A toy robot starts talking when someone touches its forehead. This piece is the electrode that a capacitive touch chip reads.
- It lies against the inside of the forehead, a plastic wall 1.3 mm thick and domed in both directions (the head is 47 mm wide and 48 mm high).
- Two ribs inside the crown leave nearly 17 mm of free width.
- One thin insulated lead, 0.8 mm thick, runs back from it to the circuit board and has to be soldered on. The plastic must not see the soldering heat.
- The finger never touches it, and it must stay in place through a 1 m drop in the box.
- Needed: 200,000 a year.

An electrode wants area close to the finger, and a surface that takes solder. I stamp it from 0.4 mm copper strip and crown it in a press to the inside of the forehead. An air gap under a flat plate would cost signal, and it would give the adhesive only a few points to hold.

The patch is 12 × 9 mm, about the size of a fingertip, and clears the ribs by some 2 mm a side. Through 1.3 mm of plastic that makes roughly 8.85 × 3 × 0.108/1.3 = 2.2 pF. Whether the chip reads this reliably has to be tested.

A tab 2.4 mm wide and 2.5 mm long points backward for the lead. The lead is soldered there before the patch is stuck in, so the head never gets hot. The patch's four corners are rounded to 1 mm; the tab's are square.

The model, in CadQuery:

```python
"""Touch foil. Crowned to the inside of the forehead. Its lead is soldered to the tab before it is stuck in."""

import math
import cadquery as cq

HEAD = (23.5, 24, 0.4, (2.4, 2.2), (27.8, 2.6, -0.7), (22, 2.1, 2.5))
WALL = 1.3
FOIL, FOIL_TAB, FOIL_CORNER, FOIL_TILT, FOIL_LEVEL, FOIL_SHIFT = (12, 9, 0.4), (2.4, 2.5), 1, 14, 22.9, -5.3


def sin(angle):
    return math.sin(math.radians(angle))


def cos(angle):
    return math.cos(math.radians(angle))


def superellipse(angle, full):
    """The point at that angle on a unit curve between a circle (full = 2) and a square."""
    reach = (abs(cos(angle)) ** full + abs(sin(angle)) ** full) ** (-1 / full)
    return reach * cos(angle), reach * sin(angle)


def bulb(form, grow=0, z=0):
    """A rounded body lofted from side to side, larger all round by grow, with its middle at height z."""
    wide, high, rise, (full, plan), front, back = form
    sections = []
    for step in range(-7, 8):
        size, along = superellipse(11 * step, full)
        points = []
        for angle in range(-45, 315, 15):
            deep, side, lift = front if 90 <= angle <= 270 else back
            out, up = superellipse(angle, side)
            y = out * (deep + grow) * (1 - abs(along) ** plan) ** (1 / plan)
            points.append(
                cq.Vector(
                    along * (wide + grow),
                    y,
                    z + rise * along**2 + size * (up * (high + grow) + lift * abs(out) ** 3),
                )
            )
        edge = cq.Edge.makeSpline(points, periodic=True, parameters=list(range(len(points) + 1)))
        sections.append(cq.Wire.assembleEdges([edge]))
    return cq.Solid.makeLoft(sections)


FOIL_PLANE = cq.Location((0, 0, 0), (1, 0, 0), FOIL_TILT) * cq.Location((0, FOIL_SHIFT, FOIL_LEVEL))


def foil_blank(height):
    tab = (
        cq.Workplane("XY", origin=(0, FOIL[1] / 2, 0))
        .box(*FOIL_TAB, height, centered=(True, False, True))
    )
    return cq.Workplane("XY").box(*FOIL[:2], height).edges("|Z").fillet(FOIL_CORNER).union(tab)


inside = bulb(HEAD, -WALL).moved(FOIL_PLANE.inverse)
foil = (
    foil_blank(6)
    .intersect(cq.Workplane(obj=inside))
    .cut(cq.Workplane(obj=inside.moved(cq.Location((0, 0, -FOIL[2])))))
)

result = foil
```
